The main button of a floor robot needs a glowing band round it, lit from a circuit board underneath. Heights are from the top of the fixed deck, and radii from the button's axis.

- Button: 33 mm in diameter. Its flange, 34.8 mm in diameter, has its top at -0.4 mm and must not escape upwards.
- Deck: 2.8 mm thick, with a 36 mm hole and four 4.2 mm openings at radius 18.7 mm, at 45°, 135°, 225° and 315°.
- Cover plate over the deck: from +1.3 to +3.3 mm, with a 36.3 mm hole. The band ends flush with its top.
- Lamps: on the board under the four openings, at about radius 19 mm. The board's top is at -10.9 mm; stay at least 1.5 mm above it.
- Indoor use, pressed by fingers. 300,000 a year.

The band must carry light up about 12 mm and also keep the button in. Translucent white polycarbonate does both in one moulding and stands finger pressure.

A flange of 43 mm diameter and 1.3 mm thickness fills the space between deck and cover plate, so the ring is trapped without a fastener. The bore is 33.4 mm at the flange. It clears the button by 0.2 mm a side and covers the edge of the button's flange.

The visible collar has an outside diameter of 36 mm, 0.15 mm a side inside the cover's hole. It shows a band about 1.25 mm wide.

Four round pipes, 2.6 mm thick at the root, reach down through the deck's openings at radius 19.3 mm. They end 2 mm above the board and taper by 0.6° for the mould. They also keep the ring from turning away from its lamps.

CAD program (CadQuery, mm):

```python
"""Light ring. z is the height over the floor, so the deck's top is at DECK_Z; the button's axis is x = y = 0."""

import math
import cadquery as cq

DRAFT = 0.6
TOP_Z = 85.3
SKIN_Z = 83.3
DECK_Z = 82
MAIN_BUTTON_R = 16.5
LIGHT_R = 18
LAMP_R, LAMP_ANGLES = 19.3, (45, 135, 225, 315)
BOARD_Z, BOARD_T = 69.5, 1.6
BOARD_TOP = BOARD_Z + BOARD_T


def polar(r, angle):
    return r * math.cos(math.radians(angle)), r * math.sin(math.radians(angle))


def make_light_ring():
    bore = MAIN_BUTTON_R + 0.2
    guide = (
        cq.Workplane("XZ")
        .polyline([
            (bore, DECK_Z),
            (bore + 0.05, TOP_Z),
            (LIGHT_R, TOP_Z),
            (LIGHT_R, SKIN_Z),
            (LIGHT_R + 3.5, SKIN_Z),
            (LIGHT_R + 3.5, DECK_Z),
        ])
        .close()
        .revolve(360, (0, 0), (0, 1))
    )

    # light pipes
    length = DECK_Z - (BOARD_TOP + 2)
    end_r = 2.6 / 2 - length * math.tan(math.radians(DRAFT))
    pipe = cq.Solid.makeCone(end_r, 2.6 / 2, length, cq.Vector(0, 0, BOARD_TOP + 2))
    for angle in LAMP_ANGLES:
        guide = guide.union(cq.Workplane(obj=pipe).translate((*polar(LAMP_R, angle), 0)))
    return guide


result = make_light_ring()
```
